- Closes a shredder's gear room, which is split at shaft height. One plate is the floor of the lower half, another the roof of the upper half.
- Datum: the shafts' height and the machine's middle.
- Each plate fits between a bulkhead and an end plate, 70 mm apart, and between two side cheeks, whose inner faces are 243 mm from the middle.
- The floor's underside is 128 mm below the shafts, and the roof's top is 116 mm above them.
- The larger gear reaches 96 mm from its shaft, above and below.
- A drain port of 21 mm in one cheek is centred 109 mm below the shafts. The room must empty through it.
- The floor holds 2 litres of oil, about 17 N, without pressure. Every joint must be oil-tight.
- Outside there is dust, and water from hosing nearby.
- 240 a year.

Oil-tightness matters here; the load is next to nothing.

The plate is a plain rectangle of S235, 70 x 486 x 6 mm, laser cut to fill the opening, and seal welded all round. It has no holes, so the weld is the only place that could leak. Floor and roof have the same opening to fill, so one piece serves for both.

The drain limits the thickness. With 6 mm the floor's upper face is 122 mm below the shafts, and the port's lower edge is at 119.5 mm. The port stays fully open, and only about 2.5 mm of oil remains under it. A 10 mm plate would cover the lowest 1.5 mm of the port.

The larger gear runs 26 mm above the floor and 14 mm below the roof.

The side toward the oil stays bare, so no paint can flake into the gears. The outside is painted.

The part in build123d (millimetres):

```python
"""Gear room plate. The origin is the middle of its own underside, which lies 128 mm below the shafts as the floor, and 110 mm above them as the roof."""

from build123d import *

DRIVE, TAIL = 1, -1  # the ends, along x
ENDS = (DRIVE, TAIL)
CHAMBER_Y = 255
WALL_X = 320
END_FACE = {DRIVE: 450, TAIL: 395}
END_PLATE_T = 35
BULKHEAD_T = 25
CHEEK_T = 12
GEAR_ROOM_T = 6
ROOM_L = {end: END_FACE[end] - END_PLATE_T - WALL_X - BULKHEAD_T for end in ENDS}


def plate(x0, x1, y0, y1, thickness, holes=()):
    """A rectangle standing on z = 0, with through holes (x, y, diameter)."""
    with BuildPart() as part:
        with BuildSketch():
            with Locations((x0, y0)):
                Rectangle(x1 - x0, y1 - y0, align=Align.MIN)
            for x, y, diameter in holes:
                with Locations((x, y)):
                    Circle(diameter / 2, mode=Mode.SUBTRACT)
        extrude(amount=thickness)
    return part.part


wide = CHAMBER_Y - CHEEK_T

result = plate(-ROOM_L[DRIVE] / 2, ROOM_L[DRIVE] / 2, -wide, wide, GEAR_ROOM_T)
```
